The arm's shoulder stands on this rotating piece. Datum is the vertical turning axis; x and y lie in the piece.

From below, a servo horn drives it: 24 mm across, a 7.2 mm hub standing 1 mm proud, and 1.7 mm holes on an 8.4 mm radius. The horn's centre screw must stay reachable from above. Five 6 mm balls run against the underside at 26 mm radius; their holders reach to 32.2 mm, 2.2 mm below it.

On top stand two angle brackets with feet 57 × 24 mm, centred on x = 10.15 and covering y −6.8 to 17.2 and 44 to 68. A cut-out 41 mm wide, also centred on x = 10.15, runs 18.3 mm into each foot from its low-y edge, so that the near foot leaves the horn's screws open. Their 4-40 screws are at x = −13.85 and 34.15, y = 10.2 and 61. Each bracket passes on up to 0.4 N m about an axis along y.

A flat lead, 3.9 × 1.3 mm, runs along x at y = 36.5 and must be held down near x = −13.5. It is used indoors by students. Make 1,000 a year.

The balls need a flat, smooth underside and the brackets a flat top, which sheet already has. I use 3.2 mm polycarbonate, cut by laser.

The near bracket's farthest corner lies 42.3 mm from the axis, so a disc of 88.9 mm holds it and covers the balls' track. The far bracket would need a much larger disc. It gets a tongue instead, 58 mm wide and reaching y = 68. Its bracket twists the tongue with 400 N mm; at the section with the tie hole that is 3 × 400 / (54.7 × 3.2²) = 2.1 MPa.

A 7.6 mm hole in the centre clears the horn's hub and lets a screwdriver reach its screw. Two 2.4 mm holes beside it take screws into the horn.

The bracket screws fall on either side of the ball track, and low heads below pass over the ball holders. Two 3.3 mm holes, 8.2 mm apart across the lead, take a cable tie that holds it flat.

CAD program (build123d, mm):

```python
"""Turntable."""

from build123d import *

SHEET = 3.2  # 1/8 inch polycarbonate
SCREW_CLEAR = 3.3
TAPPING_CLEAR = 2.4
TIE_SPAN = 6  # inside a tie that holds leads to a plate
TIE_SEAT = 1.1  # from the middle of a hole to the strap that lies in it
SERVO_MID = 10.15  # from the shaft to the middle of the case
LUG_T = 2.5
LUG_PITCH = (48, 10)
HORN_TOP = 14.5
HORN_R = 8.4  # circle of the horn's four holes
HUB_HOLE = 7.6
TABLE_D = 88.9
BRACKET_L = 57
BRACKET_FOOT = 24
BRACKET_SCREW_Y = 17
TABLE_TIE = (-13.5, 36.5)  # holds the far servo's lead out of the upper arm's way
ARM_GAP = 47.6
NEAR_Y, FAR_Y = -ARM_GAP / 2, ARM_GAP / 2 + SHEET  # the faces that horns bear on
BRACKET_Y = [y + HORN_TOP + LUG_T for y in (NEAR_Y, FAR_Y)]
BRACKET_SCREWS = [(SERVO_MID + s * LUG_PITCH[0] / 2, y + BRACKET_SCREW_Y) for y in BRACKET_Y for s in (-1, 1)]

reach = BRACKET_Y[1] + BRACKET_FOOT
with BuildPart() as table:
    with BuildSketch() as plan:
        Circle(TABLE_D / 2)
        with Locations((SERVO_MID, reach / 2)):  # tongue under the far servo
            Rectangle(BRACKET_L + 1, reach)
        fillet(plan.vertices().filter_by_position(Axis.Y, 1, reach + 1), 3)
        Circle(HUB_HOLE / 2, mode=Mode.SUBTRACT)
        with PolarLocations(HORN_R, 2, 90):
            Circle(TAPPING_CLEAR / 2, mode=Mode.SUBTRACT)
        with Locations(*BRACKET_SCREWS):
            Circle(SCREW_CLEAR / 2, mode=Mode.SUBTRACT)
        with Locations(TABLE_TIE), GridLocations(0, TIE_SPAN + 2 * TIE_SEAT, 1, 2):
            Circle(SCREW_CLEAR / 2, mode=Mode.SUBTRACT)
    extrude(amount=SHEET)

result = table.part
```
